This case holds a 7-inch touch unit and tilts with it, from 7° forward to 27° back, about a level axis. It turns between two friction washers 260 mm apart, each clamped by an M6 screw with 600 N. Behind the axis, at 59 mm, stands the front face of a 40 mm square post; a cross bar of the same section lies level with the axis. The touch unit's body is 196 × 140 × 45 mm, under a bezel of 214 × 158 mm. Its M3 screws lie 70 mm either side of centre across and 75 mm up and down. Leads leave at the rear, where a lid with flanges 22 mm deep must come off. A glued plastic corner, 1.5 mm thick, covers each of the case's four corners over its whole depth. Students push the glass with up to 50 N. We build 60 a year.

At 60 a year a moulded case would never repay its tool, so I fold a box from 1.5 mm DC01. It measures 260 × 243 mm, with four walls 86 mm deep. The back stays open for a lid, screwed through 4.5 mm holes in the upper and lower walls.

The axis runs through mid-depth, so the back lies 43 mm behind it. At 27° the cross bar's nearest edge is 59 cos 27° − 20 sin 27° = 43.5 mm away, which just clears. At 7° forward the lower rear edge reaches 57.5 mm, short of the post. Even upright, the bar leaves only 59 − 43 = 16 mm behind the case, less than the lid's 22 mm flanges. So the two M6 screws come out first, and the lid is drawn off with the case away from the bar.

The window is 198 × 142 mm. That leaves 1 mm round the unit's body and hides both the edge and the M3 holes under the bezel. The side walls have 8.7 mm holes for M6 clinch nuts, since sheet this thin gives an M6 screw only one and a half turns of thread, too few to rely on. Each corner has a 1 mm relief and stays unwelded, as the plastic corner covers the slot left there. The box is powder-coated.

CAD program (CadQuery, mm):

```python
"""Panel housing. z = 0 is the outer front face, and z runs to the rear; the tilt axis lies along x at y = 0, z = 43."""

import math
import cadquery as cq

EDGE_BREAK = 0.3  # brushed onto the cut edges of the sheet's outline; window and holes stay as cut
CORNER_RELIEF = 1  # radius in the blank between two flanges
CLEARANCE = {3: 3.4, 4.2: 4.5}
CLINCH = {6: (8.7, 11, 4)}  # shank, body, height

SHEET = 1.5
PANEL = (260, 243, 86)
PANEL_WINDOW = (198, 142)
BEZEL_SCREWS = [(x, y) for x in (-70, 70) for y in (-75, 75)]
PANEL_LID_SCREWS = [(-85, 0), (85, 0)]


def flange(reach, length, height, t):
    """Flange on the +x side with its outer face at x = reach, folded up to this height; the inner radius is t."""
    root = reach - 2 * t
    s = math.sqrt(0.5)
    return (
        cq.Workplane("XZ", origin=(0, length / 2, 0))
        .moveTo(root, 0)
        .threePointArc((root + 2 * t * s, 2 * t - 2 * t * s), (reach, 2 * t))
        .lineTo(reach, height)
        .lineTo(reach - t, height)
        .lineTo(reach - t, 2 * t)
        .threePointArc((root + t * s, 2 * t - t * s), (root, t))
        .close()
        .extrude(length)
    )


# Sheet on z = 0, rounded out at each corner where two flanges meet
length, width = PANEL[0] - 4 * SHEET, PANEL[1] - 4 * SHEET
relief = (
    cq.Workplane("XY")
    .rect(length, width, forConstruction=True)
    .vertices()
    .circle(CORNER_RELIEF)
    .extrude(SHEET)
)
housing = cq.Workplane("XY").box(length, width, SHEET, centered=(True, True, False)).cut(relief)

side = flange(PANEL[0] / 2, width - 2 * CORNER_RELIEF, PANEL[2], SHEET)
end = flange(PANEL[1] / 2, length - 2 * CORNER_RELIEF, PANEL[2], SHEET)
for fold, angle in ((side, 0), (end, 90), (side, 180), (end, 270)):
    housing = housing.union(fold.rotate((0, 0, 0), (0, 0, 1), angle))

# Both edges of the outline: neither the edges across the sheet nor the long bend lines
housing = (
    housing.edges()
    .filter(lambda e: e.Length() > SHEET + 0.01 and (e.Length() < 200 or e.Center().z > PANEL[2] - 1))
    .chamfer(EDGE_BREAK)
)

window = (
    cq.Workplane("XY")
    .box(*PANEL_WINDOW, SHEET, centered=(True, True, False))
    .edges("|Z")
    .fillet(1)
)
bezel_holes = cq.Workplane("XY").pushPoints(BEZEL_SCREWS).circle(CLEARANCE[3] / 2).extrude(SHEET)
pivot_holes = (
    cq.Workplane("YZ", origin=(-PANEL[0] / 2, 0, PANEL[2] / 2))
    .circle(CLINCH[6][0] / 2)
    .extrude(PANEL[0])
)
lid_holes = (
    cq.Workplane("XZ", origin=(0, PANEL[1] / 2, PANEL[2] - 12))
    .pushPoints(PANEL_LID_SCREWS)
    .circle(CLEARANCE[4.2] / 2)
    .extrude(PANEL[1])
)

result = housing.cut(window).cut(bezel_holes).cut(pivot_holes).cut(lid_holes)
```
